At the end of an underwater tow cable, this piece links the pivoting eye below to the head that holds the cable above, and shelters the splice between them, flooded with seawater. From its lower end, the eye's shoulder is at 0 and the head's at 223, both 66 across, each with an M60 x 1.5 male spigot 16 long and an M4 lock screw 9.5 inside the joint, on the port side; an electrical lead leaves aft through a side branch, whose spigot needs a round-ended opening 48 long and 18 wide, centred at 79. The cable pulls with 2.1 kN, up to 15 degrees to the side, at a point 306 above the lower end, and twists as it does so; three are needed a year. A zinc anode in the eye protects all three pieces, so both joints must conduct.

The piece is a tube with a thread at each end, so I turn it from 6061-T6 tube, 66 outside to run flush with both shoulders. The bore is 58, which leaves a 4 mm wall and enough metal to cut the full thread.

The lower thread is the weakest place, with 3 mm of wall. The side pull is 544 N, so it bends there with 544 x 306 = 166 N m, or 19 MPa. The straight pull adds 3, and the lock screw's hole brings the total to about 24 MPa. Yield is about 240.

Each thread is 20 long, so the 16 mm spigots seat on their shoulders before the thread ends. Countersunk holes take the lock screws, which stop the cable's twist from undoing the joints. A thread that seats on a shoulder stops at no set angle, so the eye and the head are screwed home first; then each lock screw's hole is drilled through both pieces, and the lead's slot is milled square to the eye's pivot. The three pieces stay together as a set.

The lead's slot is milled in the aft side, away from the fibres that the side pull loads most. Two 5 mm drains, 25 from the ends, let the water out. The tube is then anodised, with its threads and end faces masked: they stay bare, so that the anode in the eye reaches the tube and the head.

CAD program (build123d, mm):

```python
"""Tow barrel. z runs up toward the cable from the eye's pivot axis, so the lower end lies at 44; aft is -x and port is +y."""

from build123d import *

TOW_D = 66
BARREL_BORE = 58
TOW_THREAD = 60
BARREL_FROM = 44
BARREL_TO = 267
TOW_SPIGOT_L = 16
BRANCH_SLOT = (123, 48, 18)
DRAIN_D = 5
LOCK_SCREW_IN = 9.5
CLEARANCE = {3: 3.4, 4: 4.5, 5: 5.5, 6: 6.6, 8: 9}  # ISO 273 medium
SINK = {4: 9.2, 6: 13.7}  # for ISO 10642 heads
SIDES = (1, -1)  # port, starboard


def facing(at, normal):
    """A place on a face: its z is the face's outward normal."""
    return Plane(at, z_dir=normal).location


def outline(points, radii=None):
    """A face through corner points; radii rounds the corners that it names by index."""
    with BuildSketch() as sketch:
        Polygon(*(points if sum(a[0] * b[1] - a[1] * b[0] for a, b in zip(points, points[1:] + points[:1])) > 0 else points[::-1]), align=None)
        for index, radius in (radii or {}).items():
            fillet(sketch.vertices().sort_by_distance((*points[index], 0))[0], radius)
    return sketch.sketch


def lathe_section(profile, radii=None):
    """Half the section of a round piece, from (diameter, z) corners."""
    return Plane.XZ * outline([(d / 2, z) for d, z in profile], radii)


def sink_profile(size, wall):
    d, top = CLEARANCE[size], SINK[size]
    return [(top, 1), (top, 0), (d, (d - top) / 2), (d, -wall - 1)]


class Countersunk(BasePartObject):
    """A clearance hole for a countersunk screw, through so much wall; with slide, a slot that reaches so far each way along x."""

    def __init__(self, size, wall, slide=0):
        profile = sink_profile(size, wall)
        hole = Solid.revolve(lathe_section([(0, 1), *profile, (0, -wall - 1)]).face(), 360, Axis.Z)
        if slide:
            section = Plane.YZ.offset(-slide) * outline([(side * d / 2, z) for side in SIDES for d, z in profile[::side]])
            hole = Solid.extrude(section.face(), (2 * slide, 0, 0)).fuse(*[Pos(way * slide, 0) * hole for way in SIDES])
        super().__init__(hole, mode=Mode.SUBTRACT)


def key_outline(length, width):
    """A round-ended key along z, seen from +x."""
    with BuildSketch(Plane.YZ) as key:
        SlotOverall(length, width, rotation=90)
    return key.sketch


LOCK_SCREWS = [facing((0, TOW_D / 2, z), (0, 1, 0)) for z in (BARREL_FROM + LOCK_SCREW_IN, BARREL_TO - LOCK_SCREW_IN)]  # against the cable's twist


def branch_slot(play=0):
    at, length, width = BRANCH_SLOT
    return Pos(0, 0, at) * key_outline(length - play, width - play)


BARREL_THREAD_L = TOW_SPIGOT_L + 4
BARREL_DRAINS = [facing((0, TOW_D / 2, z), (0, 1, 0)) for z in (BARREL_FROM + BARREL_THREAD_L + DRAIN_D, BARREL_TO - BARREL_THREAD_L - DRAIN_D)]

with BuildPart() as barrel:
    revolve(lathe_section([(TOW_THREAD, BARREL_FROM), (TOW_D, BARREL_FROM), (TOW_D, BARREL_TO), (TOW_THREAD, BARREL_TO), (TOW_THREAD, BARREL_TO - BARREL_THREAD_L),
                           (BARREL_BORE, BARREL_TO - BARREL_THREAD_L), (BARREL_BORE, BARREL_FROM + BARREL_THREAD_L), (TOW_THREAD, BARREL_FROM + BARREL_THREAD_L)]), Axis.Z)
    extrude(branch_slot(), -TOW_D, mode=Mode.SUBTRACT)
    with Locations(*LOCK_SCREWS):
        Countersunk(4, 4)
    with Locations(*BARREL_DRAINS):
        Hole(DRAIN_D / 2, 6)

result = barrel.part
```
